Users take this part off by hand to free hair from the roller of a robot vacuum cleaner; in use it frames the roller's mouth and may catch on a carpet's edge with 20 N. Measured from the floor, the roller's axis and the machine's centreline, the roller is 40 mm thick with its axis 19 mm up and bristles 130 mm wide, and the belly lies at 15 mm, is 3 mm thick, and has an opening 20.8 mm fore and aft of the axis, from 89.3 mm right to 73.3 mm left, with four slots (10.4 by 2.9 mm) whose outer edges lie 26.5 mm fore and aft, 42 mm to each side. It must also hold up the roller's right bearing block, 10 mm square, from 77 to 84 mm right with its underside at 14 mm, and a rubber strip 1.2 mm thick and 130 mm long, 19.2 mm behind the axis, and end short of the case of the roller's belt, which begins 71.5 mm left and hangs lower than the frame; 50,000 a year.

It has to come off without tools, so four snap arms go through the slots. Each is about 11.6 mm long and 1.3 mm thick and bends by 0.7 mm, the depth of its barb, a strain of about 1.0%. For a part taken off again and again, ABS is allowed about 1.1 to 1.5%. The barbs' undersides slope at 45 degrees, so that a pull frees them. Barbs of 1.1 mm with flat undersides would take about 1.6%, a pull wouldn't free them, and an arm pressed in below the belly would strain by about 2% or more before its barb cleared. Bending two arms so far takes about 10 N, so with a friction of 0.3 to 0.6 a pull of some 20 to 40 N at one end frees its two arms.

Thin arms shouldn't take a snag. Four lugs reach into the belly's opening with about 0.2 mm of play and stop the frame there. Two of them share 20 N: 10 N × 1.5 mm / 2.1 mm³ = 7 MPa each. The snag pulls about 12 mm below them and so tips the frame, but that puts only 20 N × 12 mm / 50 mm = about 5 N on two arms, which the sloped barbs hold.

The plate is 2 mm thick and hangs 4.5 mm above the floor, with chamfered edges. At the plate's upper face the roller is about 31 mm wide, so a mouth of 32 by 133 mm lets it through and leaves little gap for air. Between the mouth's rear edge and the rubber strip's slot there is room only for a bar 2.5 mm wide and 2 mm thick. If the machine backs up and a carpet pushes the strip's middle forward with 20 N, a free bar 130 mm long would get 20 N × 130 mm / 8 / 2.2 mm³ = about 150 MPa, and ABS breaks at about 40. So five bridges 3 mm wide cross the slot, evenly spaced, and the spans of 19 mm get 22 MPa. The strip's designer is asked for five notches to pass them, 3.4 mm wide and 6.5 mm high from the strip's lower edge, one in the middle and the others 22.3 and 44.5 mm to each side. They leave 17 of the strip's 130 mm open, where some dirt can slip through. One pad carries the bearing block and a taller one keeps it from sliding out. In the mould the cavity rises under each barb, on sloping flanks, so no slide is needed.

The model, in build123d:

```python
"""Roller guard. x points forward, and the roller's axis lies at x = 82; y points left from the machine's centreline, z up from the floor."""

import math
from functools import cache
from build123d import *

WALL = 2
CHASSIS_WALL = 3
DRAFT = 0.7
SHUT_DRAFT = 4
COVE = 0.9
RIB_COVE = 0.6
R = 145
BELLY = 15
FLOOR = BELLY + CHASSIS_WALL
ROLLER = (82, 19)
BLADE_HALF = 65
TRAY = (59, 105, -91.5, 71.5)
CAP_Y, CAP_SIDE = (-84, -77), 10
GUARD_Z, GUARD_LATCHES = 4.5, [(x, y, turn) for x, turn in ((TRAY[1] + 3.5, 0), (TRAY[0] - 3.5, 180)) for y in (-42, 42)]
GUARD_LUG, GUARD_PLAY = (2, 3.4), 0.35  # a lug's thickness and its foot's width (its tip is 0.3 narrower); its gap at the upper rim of the belly's opening, which narrows downward and leaves about 0.2 at the underside
MOUTH, SQUEEGEE_X, SQUEEGEE_T = 32, 62.8, 1.2
BRIDGES, BRIDGE_W = 5, 3  # they cross the rubber strip's slot and hold the thin bar between it and the mouth
HOOK_T, HOOK_W, BARB, BARB_LEAD, HOOK_PLAY = 1.2, 10, 0.7, 3.2, 0.15
CUT = Mode.SUBTRACT


def tan(degrees):
    return math.tan(math.radians(degrees))


def rect(x0, x1, y0, y1, r=0, grow=0):
    with BuildSketch() as s:
        with Locations(((x0 + x1) / 2, (y0 + y1) / 2)):
            Rectangle(abs(x1 - x0) + 2 * grow, abs(y1 - y0) + 2 * grow)
        if r:
            fillet(s.vertices(), r)
    return s.sketch


def pad(at, length, width, r=0, grow=0):
    return rect(at[0] - length / 2, at[0] + length / 2, at[1] - width / 2, at[1] + width / 2, r, grow)


def poly(points, r=0, rounded=None):
    """A polygon; r rounds all its corners, or those listed."""
    clockwise = sum(a[0] * b[1] - a[1] * b[0] for a, b in zip(points, [*points[1:], points[0]])) < 0
    with BuildSketch() as s:
        Polygon(*(points[::-1] if clockwise else points), align=None)
        if r:
            fillet([v for v in s.vertices() if rounded is None or any(math.dist((v.X, v.Y), points[k]) < 0.01 for k in rounded)], r)
    return s.sketch


def drawn(outline, start, end, taper=DRAFT, along="z", r=0):
    """An outline extruded from start to end, narrowing by the taper; r rounds the end's edges. It lies in (x, y), (y, z) or (x, z) for along z, x or y."""
    plane, way = {"z": (Plane.XY, 1), "x": (Plane.YZ, 1), "y": (Plane.XZ, -1)}[along]
    base, up = plane.offset(way * start), math.copysign(1, way * (end - start))
    pull = Plane(base.origin, z_dir=base.z_dir * up)
    solid = extrude(base * outline, abs(end - start), dir=pull.z_dir, mode=Mode.PRIVATE).solid()
    solid = solid.draft([f for f in solid.faces() if abs(f.normal_at().dot(pull.z_dir)) < 0.5], pull, taper) if taper else solid
    return solid.fillet(r, solid.faces().sort_by(Axis(pull.origin, pull.z_dir))[-1].edges()) if r else solid


def rooted(solid, foot, top, r):
    """A wall, rib or boss that stands on the level foot, with its root rounded into that floor."""
    floor = drawn(rect(-2 * R, 2 * R, -2 * R, 2 * R), foot, foot - math.copysign(2, top - foot), 0)
    joined = (floor + solid).solid()
    root = joined.edges().filter_by(Plane.XY).filter_by_position(Axis.Z, foot - 0.01, foot + 0.01)
    return joined.fillet(r, [edge for edge in root if edge.length < 4 * R - 1]) - floor


def walls(outlines, foot, top, root=COVE, taper=DRAFT, r=0):
    """Adds drafted walls, ribs or bosses with rounded roots to the part in hand."""
    add([rooted(drawn(outline, foot, top, taper, r=r), foot, top, root) for outline in (outlines if isinstance(outlines, list) else [outlines])])


def prism(outlines, start, end, taper=DRAFT, along="z", mode=Mode.ADD, r=0):
    """Adds drafted extrusions to the part in hand, or cuts them from it."""
    add([drawn(outline, start, end, taper, along, r) for outline in (outlines if isinstance(outlines, list) else [outlines])], mode=mode)


def hook_flanks(foot, top):
    """A snap arm narrows toward its barb, so that the steel under the barb shuts on a slope."""
    return drawn(pad((0, 0), 12, HOOK_W + 2 * (BELLY - foot) * tan(SHUT_DRAFT)), foot, top, SHUT_DRAFT)


def hook(foot, catch):
    """A snap arm from z = foot, behind x = 0, whose barb faces +x; its underside slopes up from z = catch at 45 degrees, so that a pull frees it."""
    lean = (catch - foot) * tan(DRAFT)
    side = poly([(-HOOK_T - 2 * lean, foot), (-lean, foot), (0, catch), (BARB, catch + BARB), (BARB, catch + BARB + 0.5), (-0.4, catch + BARB_LEAD), (-HOOK_T, catch + BARB_LEAD)])
    return drawn(side, -HOOK_W, HOOK_W, 0, "y") & hook_flanks(foot, catch + BARB_LEAD + 1)


GUARD_TOP = GUARD_Z + WALL


def guard_hooks():
    return [Pos(x, y) * Rot(0, 0, turn) for x, y, turn in GUARD_LATCHES]


@cache
def make_roller_guard():
    x, (x0, x1, y0, y1) = ROLLER[0], TRAY
    half, cap = GUARD_LATCHES[0][0] - x - (FLOOR + HOOK_PLAY - GUARD_TOP) * tan(DRAFT), ROLLER[1] - CAP_SIDE / 2
    with BuildPart() as p:
        prism(rect(x - half, x + half, y0 - 1, y1 - 0.5, 3), GUARD_TOP, GUARD_Z, 0)
        chamfer(p.edges().group_by(Axis.Z)[0], 1.3)
        walls(rect(x0 - 0.6, x1 + 0.6, y0 - 0.2, y1 - 2, 1), GUARD_TOP, BELLY, RIB_COVE)
        prism(rect(x0 + 1.2, x1 - 1.2, y0 + 1.4, y1 + 5), BELLY, GUARD_TOP, mode=CUT, r=COVE)
        prism(pad((x, 0), MOUTH, 2 * BLADE_HALF + 3.4, 2), GUARD_TOP, GUARD_Z, 0, mode=CUT)
        span = (2 * BLADE_HALF + 0.6 - BRIDGES * BRIDGE_W) / (BRIDGES + 1)  # of the strip's slot, between bridges
        prism([pad((SQUEEGEE_X, (k - BRIDGES / 2) * (span + BRIDGE_W)), SQUEEGEE_T + 0.1, span) for k in range(BRIDGES + 1)], GUARD_TOP, GUARD_Z, 0, mode=CUT)
        prism(pad((x, CAP_Y[1] - 2.5), CAP_SIDE, 1.8), GUARD_TOP, cap)  # carries the right bearing block
        prism(pad((x, CAP_Y[0] - 1.1), CAP_SIDE, 2), GUARD_TOP, cap + 3)  # and keeps the block from sliding out
        # A lug at each corner enters the belly's opening and takes a snag's push off the hooks
        (thick, wide), inset = GUARD_LUG, WALL + GUARD_PLAY
        for edge, way in ((x0, 1), (x1, -1)):
            for y in (y0 + inset + wide / 2, y1 - 2.1 - wide / 2):
                prism(rect(edge + way * 0.5, edge + way * (inset + thick + 0.2), y - wide / 2, y + wide / 2), GUARD_TOP, BELLY)
                lug = pad((edge + way * (inset + thick / 2), y), thick, wide - 0.3)
                prism(lug, BELLY, FLOOR, 0)
                prism(lug, FLOOR, FLOOR + 1, 25)
        with Locations(*guard_hooks()):
            add(hook(GUARD_TOP, FLOOR + HOOK_PLAY))
    return p.part


result = make_roller_guard()
```
